- The pressure tube of an air cylinder that balances a lifting arm.
- Inside: a piston 30 mm thick with a soft seal and a wear band for a 125 mm bore. It travels 380 mm between rubber bumpers.
- At each end: a plug with a 135 mm rim against the end face, and a 124.9 mm spigot, 12 mm long, with an O-ring. The bumper stands 8 mm beyond the spigot.
- Four 10 mm tie rods on a 110 mm square run along the outside and pull the plugs together.
- Pressure: up to 7 bar, dry unoiled air.
- The piston must move with very little friction, up to four double strokes a minute over two shifts.
- Quantity: 120 a year.

Low friction and unoiled air put the demand on the bore's surface. I start from drawn and honed 6061-T6 cylinder tube, 125 mm inside, so nobody here has to finish a long bore. Hard anodising, 25 µm, gives the seal and the wear band a hard track.

The length adds up from the neighbours: 380 mm of travel, 30 of piston, 2 × 12 of spigots and 2 × 8 of bumpers make 450 mm.

The outside is 135 mm, level with the plugs' rims, and leaves about 5 mm to the tie rods. The 5 mm wall sees 0.7 MPa × 125 / (2 × 5) = 8.8 MPa, so stiffness and a broad end face set it rather than pressure.

The lathe only faces the ends and cuts a 1 mm chamfer in each mouth, so that the O-rings and the piston's seal go in uncut. There are no ports; those are in the plugs.

The part in FreeCAD (millimetres):

```python
"""Barrel."""

import FreeCAD as App
import Part
from FreeCAD import Vector

CYL_BORE = 125
CYL_OD = 135
BARREL_L = 450


def round_bar(d, z0, z1):
    return Part.makeCylinder(d / 2, z1 - z0, Vector(0, 0, z0))


def lead_in(part, *rims, size):
    """Chamfers the circular edges given as (diameter, height)."""
    edges = [e for e in part.Edges if isinstance(e.Curve, Part.Circle) and any(abs(2 * e.Curve.Radius - d) < 0.01 and abs(e.Curve.Center.z - z) < 0.01 for d, z in rims)]
    return part.makeChamfer(size, edges)


barrel = round_bar(CYL_OD, 0, BARREL_L)
barrel = barrel.cut(round_bar(CYL_BORE, -1, BARREL_L + 1))
barrel = lead_in(barrel, (CYL_BORE, 0), (CYL_BORE, BARREL_L), size=1)

result = barrel
Part.show(result)
```
